Five push buttons and a small slide switch sit below a console's screen, behind a steel front panel. This part is a facing for that row: it frames the controls as one field.

Origin: panel centre line, on the hinge axis; y up the screen.

- Buttons 8 mm across, at x -49, -29, -9, 11 and 37, y 23. They stand 1.4 mm proud of the panel and travel 0.25 mm.
- Slide switch at x 54.5, y 23, behind a 5 x 3 mm opening; its knob stands 1.0 mm proud.
- Flat panel available: x ±95, y 0 to 60, where the screen window starts.
- The controls must move freely and stay usable by fingertip.
- Wiped clean now and then; indoor use.
- Yearly need: 3,000.

A facing for controls that stand only 1.0 to 1.4 mm proud has to be thin. Polycarbonate film of 0.5 mm leaves a pressed button 0.65 mm above the surface and the switch's knob 0.5 mm. It also stands wiping.

The outline is 133 x 20 mm, centred on the panel at y 24, with 2 mm corners so that no sharp tip lifts. It reaches 9.5 mm past the switch's opening and stays well inside the flat area. The button holes are 8.6 mm, which leaves 0.3 mm all round, so the film doesn't rub on a moving button. The switch gets the panel's own 5 x 3 mm opening.

The narrowest strip left between a hole and the edge is 4.7 mm, wide enough to cut cleanly with a steel-rule die. Such a die is cheap, which suits 3,000 a year. Adhesive holds the film, so no fixings show.

The model, in CadQuery:

```python
"""Overlay."""

import cadquery as cq

FILM = 0.5
STRIP, STRIP_Y, BUTTON_Y, BUTTON_X, BUTTON_D, SELECT_X = (133, 20), 24, 23, (-49, -29, -9, 11, 37), 8, 54.5


def strip_holes():
    return (
        cq.Workplane("XY")
        .pushPoints([(x, BUTTON_Y) for x in BUTTON_X])
        .circle(BUTTON_D / 2 + 0.3)
        .extrude(FILM)
        .pushPoints([(SELECT_X, BUTTON_Y)])
        .rect(5, 3)
        .extrude(FILM)
    )


overlay = (
    cq.Workplane("XY", origin=(0, STRIP_Y, 0))
    .rect(*STRIP)
    .extrude(FILM)
    .edges("|Z")
    .fillet(2)
    .cut(strip_holes())
)

result = overlay
```
